When the aircraft lands on its nose, an 870 g battery wants to go on flying. Stop it. At 15 g it pushes with 128 N, centred 20 mm above the tray.

Datum: tray's top, centre line. The pack is 70 mm wide and reaches from 1 to 38 mm height. The foam bay is 96 mm wide, with upright slots in its walls, 2.8 mm wide and 6.2 deep, open at the top and starting at 30 mm height. A groove 2.1 mm high, for a carbon rod deeper in the foam, runs along each wall at 40.5 mm height and crosses the slots. The tray, 2 mm thick, has a slot of 20.4 × 3.2 mm below them. There are three such sets, because the owner moves the stop by hand to balance the aircraft, without tools.

Keep clear of the battery's two leads, which leave its front on the centre line at 29 mm height, and of cables along both walls below 30 mm. The hatch shuts at 48 mm. One each, 3,000 a year, as light as you can.

It must slide into narrow slots and resist bending, so it is laser-cut plywood of 3 mm. The foam slots squeeze it by 0.2 mm, which holds it without any fastener, and a hand can still pull it out.

A tenon 20 mm wide, slightly tapered at its end, enters the tray. Two ears, 13 mm tall, reach 6 mm into the walls and start at 31 mm height. By leverage the ears take about 68 N of the 128, or 34 N each. The carbon rod's groove takes 6 × 2.1 mm from each ear's 74 mm², so some 61 mm² of foam bear 0.56 MPa, to be proved in a drop test. Each ear bends over 17 mm from the body: 34 × 17 / (13 × 3² / 6) = 30 MPa, the highest stress in the piece, so the corner there has a radius of 3 mm. The face grain must run from ear to ear: across it, three-ply birch of this thickness breaks at some 10 to 15 MPa. But between tenon and ears the body bends across that grain. The tenon holds the other 60 N, and the battery's lower layer of cells pushes 11 mm above the tenon's middle, where the windows leave 40 mm of width: 60 × 11 / (40 × 3² / 6) = 11 MPa. Three plies may break there, so the sheet must be birch of five plies, which bears some 50 MPa along the face grain and 25 across it.

Below the ears the body is only 68 mm wide, which leaves the cables their way along the walls. A notch 18 mm wide, open at the top, lets the battery's leads through. Two windows of 14 mm save weight.

CAD program (CadQuery, mm):

```python
"""Battery stop. Takes the pack's weight in a nose landing: by its tenon in the tray, by its ears in the bay's walls. Lies flat: x across, y up (z in the constants), with the tray's top at y = 12."""

import cadquery as cq

PLY = 2  # thickness of the tray
PLAY = 0.2  # the tenon ends so far above the tray's underside
WINDOW_CORNER = 5
BAY_W = 96
TRAY_Z = 10
STOP_T = 3
STOP_EAR = 6
STOP_TENON = 20
STOP_TOP = 56
STOP_PASS, STOP_NOTCH = (34, 43), (9, 37)  # x and z of its corners: over the leads along the walls, under the pack's leads
STOP_WINDOW = (20, 26, 14, 14)  # x, z, width, height


def both_sides(half):
    """The corners of a shape that is symmetric about x = 0."""
    return [*half, *[(-x, y) for x, y in reversed(half)]]


foot, ear, (pass_x, pass_z), (notch_x, notch_z) = TRAY_Z + PLY, BAY_W / 2 + STOP_EAR, STOP_PASS, STOP_NOTCH
half = [(STOP_TENON / 2 - 0.5, TRAY_Z + PLAY), (STOP_TENON / 2, TRAY_Z + PLY / 2), (STOP_TENON / 2, foot), (pass_x, foot), (pass_x, pass_z),
        (ear, pass_z), (ear, STOP_TOP), (notch_x, STOP_TOP), (notch_x, notch_z)]
stop = (
    cq.Workplane("XY")
    .polyline(both_sides(half))
    .close()
    .extrude(STOP_T)
    .edges("|Z")
    .filter(lambda e: e.Center().y > notch_z - 1)
    .fillet(3)
)

x, z, width, height = STOP_WINDOW
window = cq.Workplane("XY").center(x, z).rect(width, height).extrude(STOP_T).edges("|Z").fillet(WINDOW_CORNER)

result = stop.cut(window).cut(window.mirror("YZ"))
```
